Under each rotor of a spraying drone, a 40 mm arm tube is gripped between a motor mount above and this piece below. It also gives the atomizer's hanger plate a flat seat. 2,000 a year.

Datum: tube axis under the rotor, x outward, z up.
- The mount's underside is at z = -14 mm, with M3 threads at x = -26 and 18, y = ±21.6.
- The hanger plate, 8 mm thick, has its top at z = -24. The same four screws come up through it.
- The tube has an 18 mm hole in its underside at x = -2. A hose and a lead run down through it into the hanger.

The atomizer weighs about 0.5 kg and reaches 0.29 m below the tube's axis, so landings and knocks rock it. The piece sits in wet, corrosive spray.

The section never changes along the tube, which makes this an extrusion: 6063-T6 profile sawn to 70 mm, then drilled and anodised against the spray.

It is 50 mm wide and runs from z = -24 to -15. That stops 1 mm short of the mount, so tightening the screws presses the saddle on the tube and not on the mount. The trough has the tube's own 20 mm radius and is 5 mm deep, which leaves 4 mm of metal beneath the tube.

Long contact matters more than thickness here, because a rocking atomizer works on the 44 mm between the front and rear screws. The 70 mm length carries past both pairs.

Four 3.4 mm holes clear the M3 screws. An 18 mm hole at x = -2 continues the tube's own hole, so the hose meets no step on its way down.

CAD program (CadQuery, mm):

```python
"""Pod saddle."""

import cadquery as cq

CORNERS = [(1, 1), (-1, 1), (-1, -1), (1, -1)]
TUBE_D = 40
MOUNT_Y = 25
SADDLE_X, SADDLE_Z, SADDLE_SCREWS = (-40, 30), (-24, -15), [(-4 + 22 * s, 21.6 * t) for s, t in CORNERS]
DROP_X = -2
DROP_D = 18


def across(x):
    """The plane square to x, with y and z as its axes."""
    return cq.Workplane("YZ", origin=(x, 0, 0))


length = SADDLE_X[1] - SADDLE_X[0]
tube = across(SADDLE_X[0]).circle(TUBE_D / 2).extrude(length)

result = (
    across(SADDLE_X[0])
    .center(0, sum(SADDLE_Z) / 2)
    .rect(2 * MOUNT_Y, SADDLE_Z[1] - SADDLE_Z[0])
    .extrude(length)
    .edges("|X")
    .fillet(1)
    .cut(tube)
    .copyWorkplane(cq.Workplane("XY", origin=(0, 0, SADDLE_Z[1])))
    .pushPoints(SADDLE_SCREWS)
    .hole(3.4)
    .copyWorkplane(cq.Workplane("XY", origin=(0, 0, SADDLE_Z[1])))
    .pushPoints([(DROP_X, 0)])
    .hole(DROP_D)
)
```
